This is the tread of a robot's only wheel, which is pressed up against the underside of a curtain track and pulls the curtain along.

- Hub, from its middle: 21 mm diameter falling to 20.6 mm at both ends, 22 mm wide, of glass-filled nylon. Six ribs along it, evenly spaced, stand 0.7 mm high and are 1.4 mm wide at the middle.
- Track: flat, sometimes only 10 mm wide, of painted metal or plastic.
- The housing's top lies 11.3 mm above the axle; the tread must stand clear above it.
- The wheel turns in a trough of 27.4 mm diameter, 23 mm wide.
- Pressed on with 45 N, it must push with 25 N without slipping, and leave no marks.
- 100,000 a year.

A push of 25 N from 45 N asks for a friction of 0.56. A soft TPE should give about 0.6 on a clean track; that is the figure to test first, together with marking.

It is injection moulded over the finished hub, which saves fitting a loose ring. At 26 mm the tread stands 1.7 mm above the housing and clears the trough by 0.7 mm. That makes it 2.5 mm thick, and 1.8 mm over the ribs.

The ribs, and not the bond alone, carry the torque: 25 x 13 / 10.85 = 30 N, or 5 N on each rib's side of about 15 mm², a third of a megapascal.

The diameter falls to 25.6 mm at both ends. This lets the piece leave a mould parted in the middle. The edges are rounded 0.6 mm.

CAD program (CadQuery, mm):

```python
"""Tyre."""

import cadquery as cq

FULL_DRAFT = 1
TYRE_D = 26
TYRE_W = 22
TYRE_CROWN = 0.2
HUB_D = 21
HUB_KEYS = 6
HUB_KEY = 1.4


def hub_outside():
    """The hub's rim with the ribs that key the tyre."""
    ribs = (
        cq.Workplane("XY")
        .polarArray(HUB_D / 2, 180 / HUB_KEYS, 360, HUB_KEYS)
        .rect(HUB_KEY, HUB_KEY)
        .extrude(TYRE_W / 2, taper=FULL_DRAFT)
    )
    return (
        cq.Workplane("XZ")
        .polyline([(0, 0), (HUB_D / 2, 0), (HUB_D / 2 - 0.2, TYRE_W / 2), (0, TYRE_W / 2)])
        .close()
        .revolve(360, (0, 0), (0, 1))
        .union(ribs)
        .mirror("XY", union=True)
    )


def tyre_outside():
    return (
        cq.Workplane("XZ")
        .polyline([(0, 0), (TYRE_D / 2, 0), (TYRE_D / 2 - TYRE_CROWN, TYRE_W / 2), (0, TYRE_W / 2)])
        .close()
        .revolve(360, (0, 0), (0, 1))
        .faces(">Z")
        .edges()
        .fillet(0.6)
        .mirror("XY", union=True)
    )


result = tyre_outside().cut(hub_outside())
```
